- Holds an inspection camera out from a sheet steel wall, looking straight away from it.
- Camera: 55 wide, 50 high, 45 deep, 220 g. Two M3 threads, 7 mm deep and 20 mm apart, in the middle of its top.
- Wall: 1.5 mm thick, 889 mm high and held only along its top and foot, two 4.5 mm holes for M4, 28 mm apart and level.
- The camera's top is 23 mm below those holes, and its threads are 62.5 mm out from the wall. The cable leaves behind the camera.
- The picture must stay still while a robot works nearby.
- Indoors, in view of visitors, so dark and without glare.
- Ten per year.

A single L does this: one leg up the wall, one shelf outward with the camera hung beneath. That leaves 40 mm behind the camera for its cable.

I cut it from 3.04 mm 5052 aluminium, which takes the one bend at 4 mm inside radius without cracking, and powder coat it dark. It is 50 mm wide, 85 out and 34 up.

Stillness sets the thickness. The section's second moment is 50 x 3.04³ / 12 = 117 mm⁴, so 2.2 N at 62.5 mm bends the shelf by 2.2 x 62.5³ / (3 x 70,000 x 117) = 0.02 mm. That sag is steady and harmless; what counts is that so stiff a shelf swings at √(9,810 / 0.022) / 2π = 106 Hz, far above a robot's starts and stops. The thin wall will give more than that, so a rib would gain nothing useful.

The wall alone would not keep the picture still. Free for 889 mm between top and foot, 1.5 mm steel swings at about π/2 x √(210 x 10⁹ x 0.0015² / (12 x 7,850)) / 0.889² = 4.5 Hz, slow enough for the robot to shake it. So I ask the wall's designer for an upright channel on its back, centred behind the arm: 1.5 mm steel, 50 mm wide, 25 deep and 880 long, its web spot welded to the wall every 100 mm, with two 4.5 mm holes for the arm's screws and a 20 mm hole for the cable. Its second moment is 8,900 mm⁴. Carrying the camera and a 300 mm width of wall, 5.1 kg/m in all, it swings at π/2 x √(210 x 10⁹ x 8.9 x 10⁻⁹ / 5.1) / 0.889² = 38 Hz, well above the robot's starts and stops. Until the wall has this channel, the robot will shake the picture. The arm's wall screws pass through wall and channel to lock nuts 5 mm high: 3 + 1.5 + 1.5 + 5 = 11 mm, so they are M4 x 12.

The holes are 4.5 mm for the wall and 3.4 mm for the camera. Their clearance allows a small correction of aim before tightening. An M3 x 8 screw enters the camera by 5 mm, short of its 7 mm depth.

The model, in build123d:

```python
"""Camera arm. z = 0 is the wall, y = 0 the top of the camera."""

import math
from build123d import *

X, Y, Z = Vector(1, 0, 0), Vector(0, 1, 0), Vector(0, 0, 1)
CLEAR = {2: 2.4, 3: 3.4, 4: 4.5, 5: 5.5, 6: 6.6, 8: 9}
SHEET, HEAVY_SHEET, BRACKET_T = 1.52, 2.28, 3.04
BEND_R = {SHEET: 2, HEAVY_SHEET: 3, BRACKET_T: 4}
WALL_CAMERA = (55, 50, 45)
WALL_ARM = (50, 85, 34)
WALL_ARM_SCREWS = 28
CAMERA_SCREWS = 20


def face(origin, z, x):
    """A place whose z axis is the outward normal of a face."""
    return Plane(origin, x_dir=x, z_dir=z).location


def polar(r, angle):
    return r * math.cos(math.radians(angle)), r * math.sin(math.radians(angle))


def bolt_circle(pcd, n, start=0):
    return [polar(pcd / 2, start + 360 * k / n) for k in range(n)]


def profile(points, plane=Plane.XY):
    """A closed outline. A third number rounds that corner, or chamfers it if it is negative."""
    with BuildSketch(plane) as outline:
        Polygon(*[p[:2] for p in points], align=None)
        for x, y, size in (p for p in points if len(p) > 2):
            corner = outline.vertices().sort_by_distance((x, y, 0))[0]
            fillet(corner, size) if size > 0 else chamfer(corner, -size)
    return outline.sketch


def strip(points, t, plane):
    """The section of a bent sheet: one face runs through the points, the other lies t to its left."""
    p, r = [Vector(*q) for q in points], BEND_R[t]
    lefts = [Z.cross(b - a).normalized() for a, b in zip(p, p[1:])]
    near, far = [], []
    for q, m, n in zip(p, lefts[:1] + lefts, lefts + lefts[-1:]):
        turn, o = m.cross(n).Z, q + (m + n) * (t / (1 + m.dot(n)))
        near.append((q.X, q.Y, r + t * (turn > 0)) if turn else (q.X, q.Y))
        far.append((o.X, o.Y, r + t * (turn < 0)) if turn else (o.X, o.Y))
    return profile(near + far[::-1], plane)


width, reach, rise = WALL_ARM
with BuildPart() as arm:
    extrude(strip([(0, reach), (0, 0), (rise, 0)], BRACKET_T, Plane.YZ), width / 2, both=True)
    with Locations((0, rise - 11)), Locations(*bolt_circle(WALL_ARM_SCREWS, 2)):
        Hole(CLEAR[4] / 2)  # M4 x 12, through the wall and the channel on its back
    with Locations(face((0, 0, reach - WALL_CAMERA[2] / 2), Y, X)), Locations(*bolt_circle(CAMERA_SCREWS, 2)):
        Hole(CLEAR[3] / 2)

result = arm.part
```
